Between the lower bearing of a vertical ball screw and its lock nut there is a 12 mm space, and this part must carry the nut's clamping force across it to the bearing's inner ring. The screw's journal is 20 mm in diameter, the inner ring's face reaches out to about 28 mm, the M20 × 1 nut is 32 mm across, and a fixed housing with a 40 mm bore surrounds the space. Besides the clamping force it carries up to 3.8 kN of upward screw thrust while turning at 2,820 rpm; we need 300 a year.

Only the inner ring may be touched, so the outside diameter is 27 mm, just inside that ring's 28 mm face. It also leaves 6.5 mm all round to the fixed housing. The bore is 20.1 mm: it slides over the journal and still runs nearly true.

The length is 12 mm, set by the bearing and the nut. All four edges have a 0.3 mm chamfer, so no burr can tilt the ring under the nut.

The bearing faces that remain measure about 210 mm². The thrust puts 3,800 / 210 = 18 MPa on them, which leaves S235 ample room for the nut's preload. I turn it from steel tube, part it off and blacken it.

The part in OpenSCAD (millimetres):

```openscad
// Screw collar.

$fn = 96;

BEARING_7204 = [20, 47, 14];  // bore, outside, width
SHELF_TOP = 250;
SCREW_SHOULDER = 284;
JOURNAL = 20;
SUPPORT_FLOOR = SCREW_SHOULDER - 2 * BEARING_7204[2];
SUPPORT_NUT_Z = SHELF_TOP - 12;

bore_d = JOURNAL + 0.1;
outside = 27;
length = SUPPORT_FLOOR - SUPPORT_NUT_Z - 6;
chamfer = 0.3;

parted = length > 5 ? chamfer : 0;  // a short ring is parted off finished; the tumbler breaks those edges

// A profile of (radius, z) revolved about z.
rotate_extrude()
    polygon([
        [bore_d / 2, parted],
        [bore_d / 2 + parted, 0],
        [outside / 2 - parted, 0],
        [outside / 2, parted],
        [outside / 2, length - chamfer],
        [outside / 2 - chamfer, length],
        [bore_d / 2 + chamfer, length],
        [bore_d / 2, length - chamfer]
    ]);
```
